- Turns the rear track wheel of an underwater crawler, at a third of its pinion's speed.
- Datum: the wheel's inner flange face, z = 0, measured from there toward the side plate.
- Pinion: stainless steel, 20 teeth, module 1.5, 20 degrees, at 60 mm centres. Its teeth run from z = 1 to 12.5.
- The wheel's flange has a 23 mm bore for centring. Two 5 mm dowels stand 8.75 mm out of it, opposite each other at 20 mm radius. Four M4 threads lie on the same radius, at 45 degrees to the dowels.
- A fixed axle, 18 mm across, passes through the middle.
- Side plate at z = 16.5; the screw heads need 2.2 mm.
- Torque 6 N m, peak 12, at 37 rpm, both ways.
- Runs in water, without grease.
- 24 a year.

Ratio and centres fix 60 teeth of module 1.5. Without grease, acetal against stainless steel runs quietly in water and doesn't corrode.

At 12 N m the tooth force is 12 / 0.045 = 267 N. Over a 10.5 mm face that is 267 / (10.5 x 1.5 x 0.42) = 40 MPa at the root, acceptable as a short peak. The blank is turned, then hobbed on its bore so that the teeth run true.

A 50 mm hub holds the teeth 1.5 mm off the flange, and the pinion overlaps them by 0.5 mm at both ends. A 22.94 mm spigot centres the gear in the flange.

The two dowels carry the torque, 300 N each at peak, so the screws only clamp. Their holes are blind, 9.2 mm deep, which shuts the dowels in. The 19.5 mm bore clears the axle by 0.75 mm.

CAD program (build123d, mm):

```python
"""Track gear. Two dowels, shut in between gear and wheel, carry the torque.
z = 0 is the flange's inner face, but here z points into the wheel, against the brief's: the teeth lie at negative z."""

import math
from build123d import *

LEAD_IN = 0.5
FLANGE_BORE = 23
WHEEL_SCREW_R = 20
DOWEL_D = 5
DOWEL_HOLE_L = 9.2
MODULE = 1.5
GEAR_TEETH = 60
BACKLASH = 0.22
GEAR_W, GEAR_HUB_D, GEAR_HUB_L, GEAR_SPIGOT_L, GEAR_BORE = 10.5, 50, 1.5, 2, 19.5
CLEAR = {3: 3.4, 4: 4.5, 5: 5.5, 6: 6.6, 8: 9}
DOWN = (Align.CENTER, Align.CENTER, Align.MAX)
SIDES = (-1, 1)


def polar(radius, angle, centre=(0, 0)):
    return (centre[0] + radius * math.cos(math.radians(angle)), centre[1] + radius * math.sin(math.radians(angle)))


def circle_of(radius, count=4, start=45):
    return [polar(radius, start + 360 * k / count) for k in range(count)]


def half_section(*corners):
    """Half a turned piece's section from (radius, z) corners; a third number chamfers that corner."""
    points = []
    for before, corner, after in zip((corners[-1], *corners), corners, (*corners[1:], corners[0])):
        if len(corner) == 2:
            points.append(corner)
        else:
            here = Vector(corner[:2])
            points += [tuple(here + (Vector(other[:2]) - here).normalized() * corner[2])[:2] for other in (before, after)]
    with BuildSketch(Plane.XZ) as section:
        Polygon(*points, align=None)
    return section.sketch


def hole(d, depth):
    Cylinder(d / 2, depth, align=DOWN, mode=Mode.SUBTRACT)


def gear_outline(teeth, z):
    """Involute teeth of 20 degrees, the first on +X."""
    pressure = math.radians(20)
    pitch = MODULE * teeth / 2
    base, tip, root = pitch * math.cos(pressure), pitch + MODULE, pitch - 1.25 * MODULE
    involute = lambda angle: math.tan(angle) - angle
    half = lambda r: math.degrees((math.pi * MODULE / 2 - BACKLASH) / (2 * pitch) + involute(pressure) - involute(math.acos(min(base / r, 1))))
    start = max(base, root)
    radii = (start, (2 * start + tip) / 3 + 0.15 * MODULE, tip)
    with BuildSketch(Plane.XY.offset(z)) as outline:
        with BuildLine():
            for k in range(teeth):
                at, step = 360 * k / teeth, 360 / teeth
                for way in SIDES:
                    ThreePointArc(*(polar(r, at + way * half(r)) for r in radii))
                    if root < start:
                        Line(polar(root, at + way * half(start)), polar(start, at + way * half(start)))
                ThreePointArc(polar(tip, at - half(tip)), polar(tip, at), polar(tip, at + half(tip)))
                ThreePointArc(polar(root, at + half(start)), polar(root, at + step / 2), polar(root, at + step - half(start)))
        make_face()
    return outline.sketch


DOWELS = circle_of(WHEEL_SCREW_R, 2, 90)
GEAR_L = GEAR_W + GEAR_HUB_L

spigot = FLANGE_BORE / 2 - 0.03
with BuildPart() as gear:
    extrude(gear_outline(GEAR_TEETH, -GEAR_L), GEAR_W, dir=(0, 0, 1))
    revolve(half_section((0, -GEAR_HUB_L), (GEAR_HUB_D / 2, -GEAR_HUB_L), (GEAR_HUB_D / 2, 0), (spigot, 0), (spigot, GEAR_SPIGOT_L, LEAD_IN), (0, GEAR_SPIGOT_L)), Axis.Z)
    with Locations((0, 0, GEAR_SPIGOT_L)):
        hole(GEAR_BORE, GEAR_L + GEAR_SPIGOT_L)
    with Locations(*circle_of(WHEEL_SCREW_R)):
        hole(CLEAR[4], GEAR_L)
    with Locations(*DOWELS):
        hole(DOWEL_D, DOWEL_HOLE_L)

result = gear.part
```
